A rail cart of up to 6.5 t is craned by four points, two on each side, and this part is one of them; 160 are needed a year. It sits on the upright outer face of a main beam, under the deck. Measured from the corner of that face and the deck's underside, the inner face of the deck's 15 mm thick skirt is 140 mm out, and the skirt reaches 105 mm down. The part also props skirt and deck edge there. It takes a shackle with a 35 mm pin, which must be fitted by hand below the skirt. A spreader keeps the chains in the upright plane across the cart, leaning outward by up to 45 degrees. Two points may carry everything, so allow 45 kN in one. The floor below is hosed and dusty.

The eye has to hang clear of the skirt, so I run one flat plate, in the plane of the chains, from the deck down the beam's face, 345 mm high. Its upper 105 mm fills the 140 mm to the skirt and props the deck edge. Below that it keeps its full width.

The 40 mm eye takes the 35 mm pin with room to fit it. Its centre is 100 mm from the beam and 150 mm below the skirt's edge. The thinnest steel, between the eye and the outer edge, is 20 mm. At 20 mm thickness, 45 kN over two such sections is 45,000 / (2 x 20 x 20) = 56 MPa, which is low for S235, and the pin presses with 45,000 / (35 x 20) = 64 MPa.

A plate 305 mm high that tapers to 75 mm, with its eye 50 mm from the beam and 110 mm below the skirt's edge, would be lighter but couldn't be used for lifting. The skirt's outer face is 155 mm from the beam, so the middle line of a chain at 45 degrees would pass the skirt's lower edge at (110 - 105) x cos 45° = 3.5 mm, where half the shackle's body alone needs about 16 mm; a steeper chain would bear on the edge. Along that pull the plate would also reach 114 mm from the eye's centre, and a shackle with this pin is only about 115 mm deep inside, which leaves no room for the chain's link.

An upright chain would meet the deck from any eye behind the skirt, so I ask the spreader's designer to hold the chains at 35 to 45 degrees. That keeps their middle line at least 150 x sin 35° - 55 x cos 35° = 41 mm from the skirt. Along the pull the plate then reaches at most 40 / sin 35° = 70 mm from the eye's centre, which leaves about 45 mm in the shackle for the link.

S235 welds readily to the beam, and laser cutting gives outline and eye in one go. The lower outer corner is rounded to 30 mm. Eye and free edges are broken by 0.5 mm, because hands reach there. It is painted with the frame.

The model, in FreeCAD:

```python
"""Lifting lug. An outrigger that reaches down the web, with an eye for a shackle.
x runs outward from the beam's face and y up from the lug's lower end; the deck's underside is at y = 345."""

import FreeCAD as App
import Part
from FreeCAD import Vector

WIDTH = 2000
RAIL_TOP = 20  # the flanges run this deep in the floor's grooves
DECK_Z = RAIL_TOP + 550
TRACK_Y = 745  # middle of wheel and beam; inner gauge 1435 on 24 kg/m rail
PLATE, HEAVY = 15, 20  # plate thicknesses
UNDER = DECK_Z - PLATE
SKIRT_Z = DECK_Z - 120
BEAM_W = 200
BEAM_OUT = TRACK_Y + BEAM_W / 2
EDGE_BREAK = 0.5
LUG_Z = RAIL_TOP + 190
LUG_EYE = 40
LUG_EYE_AT = (100, 90)  # far enough out and down for chains at 35 to 45 degrees to clear the skirt

out = WIDTH / 2 - PLATE - BEAM_OUT
part = Part.makeBox(out, UNDER - LUG_Z, HEAVY, Vector(0, 0, -HEAVY / 2))
corner = [e for e in part.Edges if e.CenterOfMass.distanceToPoint(Vector(out, 0, 0)) < 0.01]
part = part.makeFillet(30, corner)
part = part.cut(Part.makeCylinder(LUG_EYE / 2, HEAVY + 2, Vector(*LUG_EYE_AT, -HEAVY / 2 - 1)))

# the outer edge is broken right up to the deck; the skirt's weld covers its upper part
broken = [
    e for e in part.Edges
    if abs(abs(e.CenterOfMass.z) - HEAVY / 2) < 0.01
    and e.CenterOfMass.x > 1
    and e.CenterOfMass.y < SKIRT_Z - LUG_Z
]
part = part.makeChamfer(EDGE_BREAK, broken)

result = part
Part.show(result)
```
